The top of a walking robot's foot has to hide a servo and let the ankle tilt. Heights are from the floor; x points outwards from the ankle's centre, y along the foot.

- Sole: about 84 x 117 mm, from x -28 to 56, with its top face at height 6. Its four screws, 2.2 x 9.5 mm, come up at x -8 and 35, y ±35, with the heads seated at height 4.
- Servo on the sole: x -10 to 36, y ±15.5, to height 25. A post behind its tail rises to 24.
- Ankle: tilts ±25° about an axis along y at height 15. Its covers are 48 mm wide along y and up to 24 mm from the centre line to each side.
- The other foot begins just beyond x -29.5.
- The ankle is already assembled when this part goes on.
- The sole carries the robot's weight; this part sees the kicks and hands of small children.
- 20,000 a year, one shape for left and right.

A domed, visible cover without structural load: ABS, injection moulded, 2 mm thick, up to about 41 mm high.

The ankle needs room above and toward the other foot, so the dome is cut away there, 50 mm wide and out to x 40. That leaves 1 mm on each side of the ankle's covers. Tilted by 25°, they reach 24 × cos 25° + 33 × sin 25° = 35.7 mm at the upper edge of the opening's outer side, which leaves about 4 mm. The open side also lets the cover slide on from outside, past the finished ankle.

By itself the opening is a finger trap. With the ankle upright, 40 - 24 = 16 mm stand open at its outer side, enough for a child's finger, and at 25° they shut to those 4 mm. A rubber gaiter has to close it, and the 4 mm are for its folds; an opening out to x 37 would just clear the ankle, but leave the gaiter only about 0.5 mm.

The gaiter is asked of the ankle's designer. It needs two pieces, fixed to the ankle's covers at height 40 and fitted once the foot cover is on. The outer one is glued to the skirt at the opening's outer edge. It must be 32 mm long, to span the gap when the ankle tilts away, and fold upwards, because the tilted ankle passes only about 1 mm above the servo. The other one closes the open side from the ankle down to the sole. It must be 45 mm long, and fold inwards to stay clear of the other foot. Both pieces must be firm enough that a child's finger cannot press them in; that is still to be tried on a sample. At the ankle's front and back the 1 mm is too narrow for a finger, and needs no gaiter. Without a gaiter that passes this trial, the robot must not go to children.

Round the opening a skirt turns down to height 27. It hides the inside and stiffens the cut edge, and it stays 3 mm above the post and 2 mm above the servo.

Four slim bosses come down to the sole's face and take its screws, so none shows from above. Each has 7.5 mm of thread.

The foot is the same front and back, so one mould makes both feet.

CAD program (CadQuery, mm):

```python
"""Foot cover."""

import math
import cadquery as cq

WALL = 2.0
DRAFT, BOSS_DRAFT = 1.0, 0.6
INSIDE_R = WALL / 2
PILOT_D = 1.7
BOSS_D = 4.2
THREAD_GRIP = 8.0
SOLE_TOP = 6.0
FOOT_ROWS = [(4, 28, 56, 58.5, 4.5), (12, 27.3, 54.8, 57, 4.5), (20, 24.5, 52, 54, 4.3), (28, 19, 47.5, 48.5, 4), (34, 12.5, 41, 42, 3.8), (38, 5, 34, 35, 3.5), (40.5, -3, 26, 28, 3.2), (41.5, -8, 20, 21, 3)]
FOOT_OPENING, FOOT_OPENING_HALF, SKIRT_Z = 40.0, 25.0, 27.0  # leaves 4 mm beside the tilted ankle, for a gaiter's folds
FOOT_SCREWS = [(x, y) for x in (-8, 35) for y in (-35, 35)]


def slope(degrees):
    return math.tan(math.radians(degrees))


def posts(root_d, tip_d, length):
    """Round bosses or core pins at the screws, raised from the sole."""
    cone = cq.Solid.makeCone(root_d / 2, tip_d / 2, length)
    return cq.Workplane("XY", origin=(0, 0, SOLE_TOP)).pushPoints(FOOT_SCREWS).eachpoint(lambda loc: cone.moved(loc)).combine()


def block(low, high):
    """A wide box between two heights."""
    return cq.Workplane("XY", origin=(0, 0, low)).rect(800, 800).extrude(high - low)


def even_rows(rows, count):
    """Rows at even steps on smooth curves through the given ones, which they never overshoot."""
    steps = [math.hypot(b[0] - a[0], max(abs(v - u) for u, v in zip(a[1:4], b[1:4]))) for a, b in zip(rows, rows[1:])]
    rates = [[(v - u) / h for u, v in zip(a, b)] for a, b, h in zip(rows, rows[1:], steps)]
    slopes = [rates[0], *([2 * p * q / (p + q) if p * q > 0 else 0 for p, q in zip(a, b)] for a, b in zip(rates, rates[1:])), rates[-1]]
    out = []
    for i in range(count):
        s, k = i * sum(steps) / (count - 1), 0
        while k < len(steps) - 1 and s > steps[k]:
            s, k = s - steps[k], k + 1
        t, h = s / steps[k], steps[k]
        out.append([(1 + 2 * t) * (1 - t) ** 2 * a + t * (1 - t) ** 2 * h * p + t * t * (3 - 2 * t) * b + t * t * (t - 1) * h * q for a, b, p, q in zip(rows[k], rows[k + 1], slopes[k], slopes[k + 1])])
    return out


def inner_rows(rows, wall):
    """Rows (height, three sizes, fullness) that lie one wall inside the given ones."""
    out = []
    for k, row in enumerate(rows):
        a, b = rows[max(k - 1, 0)], rows[min(k + 1, len(rows) - 1)]
        leans = [(a[i] - b[i]) / (b[0] - a[0]) for i in (1, 2, 3)]
        drop = wall * math.sin(math.atan(sum(leans) / 3))
        out.append([row[0] - drop, *(size - wall * math.hypot(1, lean) + drop * lean for size, lean in zip(row[1:4], leans)), *row[4:]])
    return out


def full_round(angle, fullness):
    """A point of the unit superellipse: fullness 2 is a circle, 6 nearly a square."""
    c, s = math.cos(angle), math.sin(angle)
    r = (abs(c) ** fullness + abs(s) ** fullness) ** (-1 / fullness)
    return r * c, r * s


def foot_section(z, inner, outer, half, fullness):
    points = [full_round(math.pi + k * math.tau / 40, fullness) for k in range(40)]
    points = [cq.Vector((outer - inner) / 2 + u * (outer + inner) / 2, v * half, z) for u, v in points]
    return cq.Wire.assembleEdges([cq.Edge.makeSpline(points, periodic=True, parameters=list(range(41)))])


def foot_dome(depth):
    sections = [foot_section(*row) for row in inner_rows(even_rows(FOOT_ROWS, 14), depth)]
    return cq.Workplane(obj=cq.Solid.makeLoft(sections))


def foot_opening(grow=0.0):
    """The ankle's room, open toward the other foot."""
    sections = []
    for z in (0, 50):
        out = grow + (z - SKIRT_Z) * slope(DRAFT)
        outline = cq.Sketch().rect(100 + 2 * out, 2 * (FOOT_OPENING_HALF + out)).vertices().fillet(3 + out).reset()
        sections.append(outline.moved(cq.Location((0, 0, z))))
    return cq.Workplane("XY", origin=(FOOT_OPENING - 50, 0, 0)).placeSketch(*sections).loft(ruled=True)


# The room under the cover, rounded where the opening's skirt meets the dome
hollow = foot_dome(WALL)
room = (
    hollow.cut(foot_opening(WALL))
    .faces().sort(lambda f: f.Area())[-1]
    .edges().filter(lambda e: e.positionAt(0.5).z > SKIRT_Z)
    .fillet(INSIDE_R)
)

cover = (
    foot_dome(0)
    .intersect(block(SOLE_TOP, 400))
    .cut(room.intersect(block(SKIRT_Z, 400)))
    .cut(hollow.intersect(block(0, SKIRT_Z)))
    .cut(foot_opening())
)

# Bosses, cut off where they have run well into the wall
bosses = posts(BOSS_D, BOSS_D + 2 * 55 * slope(BOSS_DRAFT), 55).intersect(foot_dome(1.3))

# The holes in which tapping screws cut their thread. They are true to size halfway along that thread, and their draft closes them toward the point.
pilots = posts(
    PILOT_D + THREAD_GRIP * slope(BOSS_DRAFT),
    PILOT_D - 2 * (16 - THREAD_GRIP / 2) * slope(BOSS_DRAFT),
    16,
)

result = cover.union(bosses).cut(pilots)
```
